Please draw the lever that takes a small servo's turn to a ball link, which pans a robot's camera 45 degrees each way. We make one a year.

The servo points down. Measure Z downward from the end of its gear tower.

- Horn: 7.2 mm barrel from Z = 0.5 to 4.2. One finger with its upper side at Z = 2.7, 5.3 mm wide tapering to 4, reaching 11.5 mm. A 1.2 mm screw from above goes into its hole at 8.74 mm.
- A fixed ring ends at Z = 0.5; stay 0.5 mm off it.
- The link's ball nut, 4 mm across flats, sits on top at 17 mm radius. Its M2 countersunk screw, head 3.8 mm, comes from below.
- The deck is at Z = 8, and the horn's own screw reaches Z = 5.8. An upright wall stands 19 mm from the axis, parallel to the lever in its middle position.

The servo stalls at about 190 N mm on the robot's 6 V: 150 on 4.8 V, times 6 / 4.8.

At 45 degrees the link's lever shrinks to 17 x cos 45 = 12 mm, so a stalled servo pushes the link with 190 / 12 = 16 N. That is little for metal, and the shape follows from what the lever must hold.

It is 3 mm thick, from Z = 1 to 4, clear of ring and deck. The horn's finger lies in a pocket 1.3 mm deep that carries the torque, and the barrel is pressed lightly into a 7.15 mm bore. A radius of 6 mm round the axis leaves 2.4 mm of wall there.

The lever tapers to a 2.7 mm radius at the ball, which leaves 0.8 mm round the screw's head. Its tip stays over 4 mm from the wall at full swing.

Pocket, bore and countersink all open on the lower face, so one set-up on 6061-T6 flat bar cuts them true to each other.

The model, in build123d:

```python
"""Pan crank. Its arm points to -x; the horn's side lies on z = 0, which is the brief's Z = 4, and z runs up."""

import math
from build123d import *

WALL = 3
LEAD_IN = 0.3
M2_CLEAR = 2.2
PAD_H = 2.3
ARM_Z = 10  # the crank's lower face, on the scale of the servo's heights below
SERVO_UP = 6.8
LUG_T = 2.5
TOWER_H = 4
SPLINE_H = 3
HORN_WEB = 1.2
HORN_ROOT_W, HORN_TIP_W, HORN_REACH, HORN_T = 5.3, 4, 11.5, 1.5
HORN_HOLES = [share * HORN_REACH for share in (0.48, 0.62, 0.76, 0.9)]
LUG_Z = -PAD_H - LUG_T  # the servo's heights, growing toward the horn; its gear tower ends at 6, the brief's Z = 0
CASE_TOP = LUG_Z + SERVO_UP
TOWER_TOP = CASE_TOP + TOWER_H
SPLINE_TOP = TOWER_TOP + SPLINE_H
HORN_TOP = SPLINE_TOP + HORN_WEB
HORN_Z = HORN_TOP - HORN_T  # upper side of the horn's finger, as the servo points down
ARM_BORE, SEAT_PLAY, SEAT_DEPTH = 7.15, 0.1, ARM_Z - HORN_Z  # the horn's barrel, gauged to within 0.02, is pressed in until its arm lies in the pocket; the press is light, so that its socket still goes onto the spline by hand
LOCK_X = HORN_HOLES[2]
LOCK_CLEAR = 1.4
CRANK_R = 17
CRANK_HUB_R, CRANK_END_R = 6, 2.7  # round the axis, and round the ball's screw
LINK_HEAD_D = 3.8
ON = (Align.CENTER, Align.CENTER, Align.MIN)


def tapered(root_r, tip_r, length):
    """The outline of a lever with round ends, from the origin toward -x."""
    taper = math.degrees(math.asin((root_r - tip_r) / length))
    root, tip = (Vector(0, r).rotate(Axis.Z, taper) for r in (root_r, tip_r))
    corners = [(root.X, root.Y), (root_r, 0), (root.X, -root.Y), (tip.X - length, -tip.Y), (-length - tip_r, 0), (tip.X - length, tip.Y)][::-1]
    with BuildSketch() as outline:
        with BuildLine():
            ThreePointArc(*corners[:3])
            Line(*corners[2:4])
            ThreePointArc(*corners[3:])
            Line(corners[-1], corners[0])
        make_face()
    return outline.sketch


def horn_finger(play=0):
    """The outline of the horn's arm, toward -x."""
    return tapered(HORN_ROOT_W / 2 + play, HORN_TIP_W / 2 + play, HORN_REACH - HORN_TIP_W / 2)


def horn_seat():
    """What is cut from the crank: a bore for the horn's barrel, a pocket for its arm, which carries the torque, and a hole for its lock screw."""
    with BuildPart() as seat:
        extrude(horn_finger(SEAT_PLAY), amount=SEAT_DEPTH)
        extrude(horn_finger(SEAT_PLAY + LEAD_IN), amount=LEAD_IN, taper=45)
        Cylinder(ARM_BORE / 2, WALL, align=ON)
        Cone(ARM_BORE / 2 + LEAD_IN, ARM_BORE / 2, LEAD_IN, align=ON)
        with Locations((-LOCK_X, 0, 0)):
            Cylinder(LOCK_CLEAR / 2, WALL, align=ON)
    return seat.part


with BuildPart() as crank:
    extrude(tapered(CRANK_HUB_R, CRANK_END_R, CRANK_R), amount=WALL)
    add(horn_seat(), mode=Mode.SUBTRACT)
    with Locations(Pos(-CRANK_R, 0, 0) * Rot(180, 0, 0)):
        CounterSinkHole(M2_CLEAR / 2, LINK_HEAD_D / 2, WALL, counter_sink_angle=90)

result = crank.part
```
